- Job: close the cable end of a busway breaker plug, carry the cover's hinges and let the conduit in.
- Datums: the cover's front face and the box's centre line.
- Box: side walls' inner faces 153 mm either side of centre; back's inner face 136.5 mm behind the datum. The cover's inner face is 1.5 mm behind it.
- Two hinges lie on the outside, each with two M4 screws, 42 mm back, at 90 and 104 mm above and below centre.
- The cover weighs about 2.2 kg, with its centre of mass 246 mm from the hinge pins.
- Conduit, trade size 1-1/2: a 50 mm opening, 85 mm back on the centre line. It stays shut until the fitter opens it with hand tools.
- The cover's earth lead ends on an M5 stud inside, 22 mm back and 130 mm below centre.
- Indoor, dry, IP20; 2,000 a year.

The conduit opening decides the process. It must be closed as delivered and yet come out by hand. A turret punch shears a 50 mm disc right through the 1.5 mm sheet except at two opposite ties, each 2 mm wide, and the die's spring pad pushes the disc back flush. A disc sheared only 0.8 mm deep would be held too well by the remaining 0.7 mm: all round it is pi x 50 x 0.7 = 110 mm2, which at 250 MPa in shear takes about 27 kN, far beyond hand tools. Together the two ties hold 2 x 2 x 1.5 x 250 = 1500 N, and a hammer and screwdriver break them one at a time. A laser could leave ties too, but the turret punch makes the knockout in one stroke.

DC01 punches and bends easily, and the load is small. The open cover pulls on one hinge and pushes on the other with 22 N x 246 / 194 = 28 N. The hinge screws pass through 4.5 mm holes into nuts welded inside, so they can be driven from outside when the cover is hung last.

Three 17 mm flanges lap inside the box for spot welding. They end 3.5 mm short of the rear corners, which leaves the bends free of each other. The front edge lies 0.5 mm behind the cover's sheet. The wall is powder-coated, with the earth stud's contact masked.

CAD program (CadQuery, mm):

```python
"""Load end."""

import cadquery as cq

THIN = 1.5
RELIEF = 0.5
M4_HOLE = 4.5
COVER_H = 314
HINGE_Z = 97
HINGE_Y, LEAF_SCREW_Y, LEAF_SCREW_Z = 24, 18, 7
BOX_H = COVER_H - 5
DEPTH = 138
END_FLANGE = 17
END_EDGE_Y = 2
KNOCKOUT_Y, KNOCKOUT_D = 85, 50  # for 1-1/2 in conduit
KNOCKOUT_TIE, KNOCKOUT_GAP = 2, 0.1
HINGE_SCREWS = [(HINGE_Y + LEAF_SCREW_Y, z + s * LEAF_SCREW_Z) for z in (HINGE_Z, -HINGE_Z) for s in (1, -1)]


def rounded_block(start, stop, width, top, edges, radius):
    """A block from the flange edges up to top, with the chosen edges rounded."""
    return (
        cq.Workplane("XY", origin=(start, 0, -END_FLANGE))
        .box(stop - start, width, top + END_FLANGE, centered=(False, True, False))
        .edges(edges)
        .fillet(radius)
    )


def end_plate(t):
    """An end wall with three flanges that lap inside the box."""
    side, back, corner = BOX_H / 2 - THIN, DEPTH - THIN, 2 * t + RELIEF
    side_bends, back_bend = "|X and >Z", "|Y and >X and >Z"
    side_flanges = rounded_block(END_EDGE_Y, back - corner, 2 * side, 0, side_bends, 2 * t).cut(
        rounded_block(END_EDGE_Y, back - corner, 2 * (side - t), -t, side_bends, t)
    )
    back_flange = rounded_block(DEPTH / 2, back, 2 * (side - corner), 0, back_bend, 2 * t).cut(
        rounded_block(DEPTH / 2, back - t, 2 * (side - corner), -t, back_bend, t)
    )
    return side_flanges.union(back_flange)


end = (
    end_plate(THIN)
    .copyWorkplane(cq.Workplane("XY"))
    .pushPoints(HINGE_SCREWS)
    .hole(M4_HOLE)
)

# the knockout is sheared through but for two ties, which keep it shut; the shear is drawn as a thin gap
shear = (
    cq.Workplane("XY", origin=(KNOCKOUT_Y, 0, 0))
    .circle(KNOCKOUT_D / 2)
    .circle(KNOCKOUT_D / 2 - KNOCKOUT_GAP)
    .extrude(-THIN)
)
ties = cq.Workplane("XY", origin=(KNOCKOUT_Y, 0, 0)).rect(KNOCKOUT_TIE, 2 * KNOCKOUT_D).extrude(-THIN)

result = end.cut(shear.cut(ties))
```
